- Hinge axis for two sheet-metal levers of a hand clamp; datum at mid-length.
- Outer pair of ears: faces at 24.5 and 27 mm on each side. Inner pair: 21.5 and 24 mm. All four holes are 5.3 mm.
- Between the ears it also passes through a loose sleeve, 42 mm long with a 5.2 mm bore.
- It goes in from one side, through parts that are not yet quite in line, and must then stay in. It should come out again for repair.
- Load: up to 200 N, shared by the two sides and passed from each outer ear to the inner ear beside it.
- The levers swing about 27° at each use.
- No more than 5 mm may stand out beyond the ears on either side.
- Steam at 121 °C and wet hands.
- 5,000 a year.

A plain 5 mm bar fits the holes with 0.3 mm of play and the sleeve with 0.2 mm. Each side passes 100 N over 3 mm between ear centres. That bends the pin at 100 × 3 / 12.3 = 24 MPa, so strength does not set the size.

Steam and water call for stainless steel, and grade 303 turns freely. The pin is made from bright bar, so the bearing diameter needs no cutting.

Near each end is a groove 0.75 mm wide and 4 mm in diameter for a standard clip, which comes off for repair. The grooves' inner faces are 54.6 mm apart, which leaves 0.3 mm beyond each outer ear and keeps the reduced section out of the loaded length. Each end tapers to 3.5 mm over 1.3 mm, to find its way through the holes. The length is 61.1 mm, so about 3.6 mm stands out on each side.

The model, in FreeCAD:

```python
"""Pin."""

import FreeCAD as App
import Part
from FreeCAD import Vector

EAR_W = 54
PIN_D, PIN_END, PIN_NOSE_D, PIN_NOSE_L = 5, 2.5, 3.5, 1.3
GROOVE_D = 4
GROOVE_W = 0.75
GROOVE_Y = EAR_W / 2 + 0.3
PIN_L = 2 * (GROOVE_Y + GROOVE_W + PIN_END)

end = [
    (0, PIN_L / 2),
    (PIN_NOSE_D / 2, PIN_L / 2),
    (PIN_D / 2, PIN_L / 2 - PIN_NOSE_L),
    (PIN_D / 2, GROOVE_Y + GROOVE_W),
    (GROOVE_D / 2, GROOVE_Y + GROOVE_W),
    (GROOVE_D / 2, GROOVE_Y),
    (PIN_D / 2, GROOVE_Y),
]
outline = [Vector(r, 0, z) for r, z in end + [(r, -z) for r, z in reversed(end)]]
profile = Part.Face(Part.makePolygon(outline + outline[:1]))
pin = profile.revolve(Vector(0, 0, 0), Vector(0, 0, 1), 360)

result = pin
Part.show(result)
```
